Make the plug-in root for one half of a drone's antenna boom.

Measure from the end face of the hub, which is 32 mm wide. Inward, the hub has a 16.1 mm bore, 19 mm deep, and a hand-turned M4 screw that presses on the plug 10 mm inside the face. Outward, a boom tube of 16 × 1 mm starts at 22 mm and is bonded in. A ring with a 20.1 mm bore is bonded round the outside, from 15 to 30 mm.

A coax runs through the whole boom and is threaded with its plug fitted, 9.2 mm over the corners.

Tube, antenna and fittings weigh about 0.1 kg; take it all at 254 mm, where a hard landing makes it 6.2 N. It works in the open. We need 400 a year, two for each aircraft.

Everything here is round and on one axis, so the piece is turned from 6061-T6 bar.

The plug is 16 mm across and 14 mm long, with a small chamfer to find the bore. The clamp screw meets it 4 mm from its end. A shoulder, 32 mm across and 4 mm thick, stops it against the hub's face and matches its width.

An 11 mm hole runs through for the coax and its 9.2 mm plug. That leaves the plug a 2.5 mm wall under the screw. The landing load gives 6.2 N × 254 mm = 1.6 N·m; on 312 mm³ that is 5 MPa.

Outward, the sleeve is 20 mm across, as the ring asks. From 22 to 52 mm it is bored to 16.1 mm, so 30 mm of tube is glued in. The step at 22 mm sets the tube's depth.

The part in OpenSCAD (millimetres):

```openscad
// Boom coupler.

$fn = 96;

BOND = 0.1;  // glue line
BOOM_D = 16;
COUPLER_SEAT = 22;

BOOM_SEAT = BOOM_D + BOND;
COUPLER = [
    [5.5, -14],
    [7.5, -14],
    [BOOM_D / 2, -13.5],
    [BOOM_D / 2, 0],
    [16, 0],
    [16, 4],
    [10, 4],
    [10, 51],
    [9.3, 52],
    [BOOM_SEAT / 2, 52],
    [BOOM_SEAT / 2, COUPLER_SEAT],
    [5.5, COUPLER_SEAT]
];

rotate_extrude()
    polygon(COUPLER);
```
